- Steadies the tail of a thin rotating tube in a robot's wrist joint, so that the encoder on it reads true.
- Datum: the back of the encoder's reader board, on the joint's axis; depths run away from it, in mm.
- The plate lies against that board. Three M3 standoffs on a 44 circle hold both.
- Bearing 689 (17 outside, 5 wide) at depth 1.3 to 6.3, put in from the reader's side.
- The encoder ring's hub, 14 across, turns with the tube and reaches depth 0.8.
- A driver board with live parts lies at depth 8; the bearing must never touch it.
- Cables pass outside a radius of 28.
- Hardly any load. 150 a year.

The bearing needs a true seat within 8 mm of depth, between two circuit boards. A single turned piece in 6061-T6 gives bore and face in one set-up, square to each other.

The plate itself is 2 mm thick and 53 mm across, which covers the three standoff holes and stays clear of the cables. A 24 mm hub on its back deepens the bore to 6.3 mm, enough for the whole bearing.

Nothing is added to hold the bearing in. A thin lip, 0.8 mm deep and 1 mm inward, stops it on the side of the driver board and ends 0.9 mm short of that board. On the other side the encoder ring's hub stands 0.5 mm away, so the bearing can't creep out. The bore is 16.99 mm, a light press that doesn't squeeze so small a bearing.

CAD program (CadQuery, mm):

```python
"""Small tail plate. z runs along the joint's axis; the back of the reader's board lies at z = -35.6, and depth runs from there toward -z."""

import cadquery as cq

CLEAR = {3: 3.4}
BEARINGS = {"689": (9, 17, 5, 11.5)}  # bore, outside, width, inner ring
LEAD = 0.5  # chamfer on the back outer edges of the plate and its hub
TIGHT = 0.01
PCB_T = 1.6
motor_back = -11
tail_bearing, tail_r = "689", 12
stud_r, ear_t = 22, 3
STUD_LONG = 20
STUD_ANGLE = 30
TAIL_T = 2
TAIL_HUB = 6.3
TAIL_LIP_T = 0.8
TAIL_LIP_W = 1
reader = motor_back - ear_t - STUD_LONG
tube_end = reader - PCB_T - TAIL_HUB

r, rim, top, back = BEARINGS[tail_bearing][1] / 2 - TIGHT / 2, stud_r + 4.5, reader - PCB_T, tube_end - TAIL_LIP_T

# Half the section (r, z)
plate = (
    cq.Workplane("XZ")
    .polyline([
        (r - TAIL_LIP_W, back),
        (r + TAIL_LIP_W - 0.3, back),
        (r + TAIL_LIP_W, back + 0.3),
        (r + TAIL_LIP_W, tube_end),
        (tail_r - LEAD, tube_end),
        (tail_r, tube_end + LEAD),
        (tail_r, top - TAIL_T),
        (rim - LEAD, top - TAIL_T),
        (rim, top - TAIL_T + LEAD),
        (rim, top),
        (r + 0.3, top),
        (r, top - 0.3),
        (r, tube_end),
        (r - TAIL_LIP_W, tube_end),
    ])
    .close()
    .revolve(360, (0, 0), (0, 1))
)

plate = (
    plate.faces(">Z").workplane(origin=(0, 0, top))
    .polarArray(stud_r, STUD_ANGLE, 360, 3)
    .hole(CLEAR[3])
)

result = plate
```
